A servo measures its output angle with a potentiometer, and we need the small coupling between the two. Any looseness here shows up as a jittering horn.

On one side is a brass gear with a round-ended slot, 6.0 x 4.0 mm and 2.4 deep, open downward. On the other is the potentiometer's 3 mm shaft with two flats 1.6 mm apart; it comes up from below and reaches 2.0 mm into the slot. The two axes may be about 0.1 mm apart. A bearing below the slot keeps the coupling from falling out.

It turns 100 degrees each way and carries only the potentiometer's friction. The shaft goes in blind during assembly, and must come out again when gears are changed. We use 300,000 a year.

The torque is tiny, so freedom from play decides the shape. Machined fits would have to be very close. A moulded acetal piece can be made slightly too large and squeeze itself tight.

Outside it is 6.1 x 4.1 mm, 0.1 over the slot each way, with a 0.2 mm chamfer on the end that enters first.

Inside, the socket is 3.3 x 1.8 mm and clears the shaft. Four small ribs, two on each flat, close the gap to 1.5 mm as moulded. The slot presses the walls in by about 0.05 mm a side, so in place the gap is about 1.4 mm, and the ribs grip the 1.6 mm flats with about 0.1 mm of squeeze a side. The shaft deforms only the ribs, so it goes in and out with little force. Along the flats the pressed-in socket is about 3.2 mm long, and the shaft can float by about 0.1 mm a side, which takes up part of the offset between the axes.

The ribs begin as cones behind a chamfered mouth and lead the shaft in where nobody can see it. The height of 2.4 mm fills the slot.

The model, in FreeCAD:

```python
"""Drive insert. Keyed by its shape in the output gear's slot, and shut in by the bearing below it; crush ribs grip the flats of the potentiometer's shaft."""

import FreeCAD as App
import Part
from FreeCAD import Vector

PLAY = 0.1
LEAD_IN = 0.2
INSERT_LENGTH, INSERT_WIDTH, INSERT_HEIGHT = 6, 4, 2.4
CRUSH, CRUSH_R, CRUSH_PITCH = 0.1, 0.3, 1.8  # as moulded, the insert is this much tight across, in its slot and at its ribs
POT_SHAFT = 3
POT_FLAT = 1.6

r = (INSERT_WIDTH + CRUSH) / 2
x = (INSERT_LENGTH + CRUSH) / 2 - r
outline = Part.Wire([
    Part.LineSegment(Vector(-x, -r, 0), Vector(x, -r, 0)).toShape(),
    Part.Arc(Vector(x, -r, 0), Vector(x + r, 0, 0), Vector(x, r, 0)).toShape(),
    Part.LineSegment(Vector(x, r, 0), Vector(-x, r, 0)).toShape(),
    Part.Arc(Vector(-x, r, 0), Vector(-x - r, 0, 0), Vector(-x, -r, 0)).toShape(),
])
body = Part.Face(outline).extrude(Vector(0, 0, INSERT_HEIGHT))
top_edges = [e for e in body.Edges if e.CenterOfMass.z > INSERT_HEIGHT - 0.01]
body = body.makeChamfer(LEAD_IN, top_edges)

hole_length, hole_width = POT_SHAFT + 3 * PLAY, POT_FLAT + 2 * PLAY
body = body.cut(Part.makeBox(hole_length, hole_width, INSERT_HEIGHT, Vector(-hole_length / 2, -hole_width / 2, 0)))
hole_edges = [e for e in body.Edges
              if e.CenterOfMass.z < 0.01 and all(abs(v.Y) < hole_width / 2 + 0.01 for v in e.Vertexes)]
body = body.makeChamfer(LEAD_IN, hole_edges)

ribs = []  # ribs, with coned lead-ins
rib_y = (POT_FLAT - CRUSH + 2 * CRUSH_R) / 2
for x in (-CRUSH_PITCH / 2, CRUSH_PITCH / 2):
    for y in (-rib_y, rib_y):
        ribs.append(Part.makeCylinder(CRUSH_R, INSERT_HEIGHT - LEAD_IN - CRUSH_R, Vector(x, y, LEAD_IN + CRUSH_R)))
        ribs.append(Part.makeCone(CRUSH_R / 3, CRUSH_R, CRUSH_R, Vector(x, y, LEAD_IN)))

result = body.fuse(ribs).removeSplitter()
Part.show(result)
```
